Both front castors of the serving robot hang under one part, which is yours. Measure from the body's upright axis, forward and to each side.

The castors swivel 223 mm ahead and 106 mm to each side, and each wheel trails its swivel axis by 15 mm. Each has four holes on a 48 mm square, one side of which faces 30° outward from straight ahead, and takes M5 screws from below. Their plates meet your part 70 mm above the floor. Three pillars with M8 studs carry it at that height: two 185 mm ahead and 154 mm to each side, one 246 mm ahead on the centre line.

The shell's inside lies 294 mm ahead at the centre, 276 mm at 102 mm out and 245 mm at 147 mm out. A castor pushes up with 300 N at worst.

Batteries of 11.8 kg lie 85 mm behind the axis, and we need weight low in front to offset them. Quantity: 200 a year.

This part is a support and a counterweight, so I make it one flat steel plate, laser cut from 10 mm S235 and zinc plated. Strength alone would allow less. The plate bends most when the robot backs, for the wheels then stand 15 mm ahead of their swivel axes, 238 mm from the body's axis. With 300 N on both castors, each rear pillar then holds 300 × (246 − 238) / (246 − 185) = 39 N, and the plate bends at the front pillar by 300 × 0.106 − 39 × 0.154 = 25.8 N m. Over the 73 mm beside that pillar's hole this is 21 N/mm², against a yield of 235 N/mm².

The thickness is there for mass. At about 26,400 mm² the plate weighs 2.1 kg and sits some 223 mm ahead, which offsets nearly half of the batteries' moment (470 against 1,000 kg mm).

The front edge reaches 272 mm ahead and its corners are rounded to follow the shell. The rear edge lies 171 mm ahead at the sides and 190 mm in the middle. Eight M5 holes are tapped for the castors, and three 9 mm holes drop over the studs.

The part in FreeCAD (millimetres):

```python
"""Castor carrier."""

import math

import FreeCAD as App
import Part
from FreeCAD import Vector

CASTOR_AT = ((106, -223, 30), (155, 158, 145))
CARRIER, CARRIER_T = ((102, -272, 50), (147, -241, 50), (168, -200, 30), (168, -171, 14), (120, -171, 30), (60, -190, 30)), 10  # half of the front castors' plate; low and far ahead, it balances the batteries
CARRIER_PILLARS = ((154, -185), (-154, -185), (0, -246))
CASTOR_HX = 48  # bolt holes apart, along the plate's length
CASTOR_HY = 48  # bolt holes apart, along its width


def outline(corners):
    """A flat face through corners (u, v, radius)."""
    points = [Vector(u, v, 0) for u, v, _ in corners]
    arcs = []
    for i, (_, _, radius) in enumerate(corners):
        corner = points[i]
        back = (points[i - 1] - corner).normalize()
        ahead = (points[(i + 1) % len(points)] - corner).normalize()
        half_angle = back.getAngle(ahead) / 2
        reach = radius / math.tan(half_angle)
        middle = (back + ahead).normalize() * (radius / math.sin(half_angle) - radius)
        arcs.append(Part.Arc(corner + back * reach, corner + middle, corner + ahead * reach).toShape())
    edges = []
    for i, arc in enumerate(arcs):
        following = arcs[(i + 1) % len(arcs)]
        edges += [arc, Part.LineSegment(arc.Vertexes[-1].Point, following.Vertexes[0].Point).toShape()]
    return Part.Face(Part.Wire(edges))


def both_sides(half):
    """The corners of a symmetric outline from those of its +x half."""
    return (*half, *[(-u, v, r) for u, v, r in reversed(half) if u])


def grid(length, width):
    return [(u * length / 2, v * width / 2) for u in (1, -1) for v in (-1, 1)]


def hole(x, y, radius):
    return Part.makeCylinder(radius, CARRIER_T + 2, Vector(x, y, -1))


CASTOR_SEATS = [App.Placement(Vector(s * x, y, 0), App.Rotation(Vector(0, 0, 1), s * turn)) for x, y, turn in CASTOR_AT for s in (1, -1)]  # -y runs outward
CASTOR_SCREWS = [p.multVec(Vector(x, y, 0)) for p in CASTOR_SEATS for x, y in grid(CASTOR_HX, CASTOR_HY)]
CARRIER_TAPS = CASTOR_SCREWS[:8]

carrier = outline(both_sides(CARRIER)).extrude(Vector(0, 0, CARRIER_T))
holes = [hole(x, y, 4.5) for x, y in CARRIER_PILLARS]
holes += [hole(p.x, p.y, 2.5) for p in CARRIER_TAPS]

result = carrier.cut(holes)
Part.show(result)
```
